The fixed iron of an oil-filled solenoid, which also screws the solenoid to its valve. z runs outward from the valve's end face.

- Valve: M20 × 1, 12 mm deep; recess 21.2 × 2.8 deep for an 18 × 2 O-ring. The 12 mm spool rests on the pole at z = -10.5.
- A 4 mm push pin runs through on the axis. Return oil must get past it into the solenoid, even with the spool at rest.
- Armature: 15.92 mm over its nickel; its face moves from z = 29.5 to 26.5 and carries a 0.5 mm shim that lands on the pole.
- A non-magnetic ring, 22 mm outside, is copper brazed on from z = 24.5. Its socket is 19 mm, 4.5 deep.
- The coil's steel ring, 28.4 mm bore, surrounds the pole up to z = 4 and must take over the flux. Beyond it the coil's bore is 22.5.

Oil reaches 207 bar at worst. Tightening torque is 20 N m. 3,000 a year.

Flux, brazing and a thread in one piece call for soft, weldable steel: S235, turned, then zinc plated after brazing.

The M20 × 1 shank ends at z = -10.5, where the spool rests. A 4.5 mm bore leaves oil room round the pin. The spool would cover that bore, so a slot 3 mm wide and 1.5 deep crosses the nose. It is 16 mm long and comes out 2 mm beyond the spool on each side.

The 28 mm flange, 3.7 mm thick, seats on the valve and hands the flux to the coil's ring across 0.2 mm. Two flats, 24 mm apart, take the spanner; there the gap widens to 2.2 mm.

At the other end an 18.96 mm spigot fits the brazed ring with 0.04 mm of play for the copper. The pole face lies at z = 26, inside a rim 3 mm high. The armature moves into this rim, which evens the pull over the stroke.

CAD program (CadQuery, mm):

```python
"""Pole."""

import cadquery as cq

M20_D, M20_PITCH = 20, 1
PILOT_L = 76
PILOT_STROKE = 3
PILOT_SPOOL_Y = 26
NOSE_L = PILOT_L / 2 - PILOT_SPOOL_Y - PILOT_STROKE / 2
SEAL_BORE, SEAL_DEPTH = 18, 2.8  # an O-ring and its recess
PLUG_AF = 24
COIL_D = 45
COIL_L = 54
TUBE_D, TUBE_BORE = 22, 16  # the brazed ring has the same two: 207 bar stresses it to 67 MPa, a third of the yield of its 304 stainless steel
SPIGOT_D, SPIGOT_PLAY, POLE_FLANGE, POLE_HOLE, SLOT_L, SLOT_W, SLOT_DEPTH = 19, 0.04, 28, 4.5, 16, 3, 1.5
POLE_Z = 26
RING_Z = 24.5
LAP = 4.5
PLATE_T = 4


def turned(profile):
    """A solid of revolution about Z through (diameter, z) points."""
    return (
        cq.Workplane("XZ")
        .polyline([(d / 2, z) for d, z in profile])
        .close()
        .revolve(360, (0, 0), (0, 1))
    )


def shaft(profile):
    return turned([(0, profile[0][1]), *profile, (0, profile[-1][1])])


# From the tip: chamfer, thread, and the neck that carries the O-ring.
PLUG_SHANK = [(M20_D - 1.5 * M20_PITCH, -NOSE_L), (M20_D, 0.75 * M20_PITCH - NOSE_L),
              (M20_D, -SEAL_DEPTH), (SEAL_BORE, -SEAL_DEPTH), (SEAL_BORE, 0)]

POLE_OUTSIDE = [(POLE_FLANGE, 0), (POLE_FLANGE, PLATE_T - 0.3), (TUBE_D, PLATE_T - 0.3), (TUBE_D, RING_Z),
                (SPIGOT_D - SPIGOT_PLAY, RING_Z), (SPIGOT_D - SPIGOT_PLAY, RING_Z + LAP - 0.3), (SPIGOT_D - 0.6, RING_Z + LAP)]

# the rim round the armature evens the pull over the stroke
pole = (
    shaft(PLUG_SHANK + POLE_OUTSIDE)
    .faces(">Z")
    .workplane()
    .cboreHole(POLE_HOLE, TUBE_BORE, RING_Z + LAP - POLE_Z)
)
pole = pole.intersect(cq.Workplane("XY").box(PLUG_AF, COIL_D, 2 * COIL_L))  # spanner flats

# lets oil into the tube while the spool rests on the nose
slot = cq.Workplane("XY").workplane(offset=-NOSE_L).slot2D(SLOT_L, SLOT_W).extrude(SLOT_DEPTH)

result = pole.cut(slot)
```
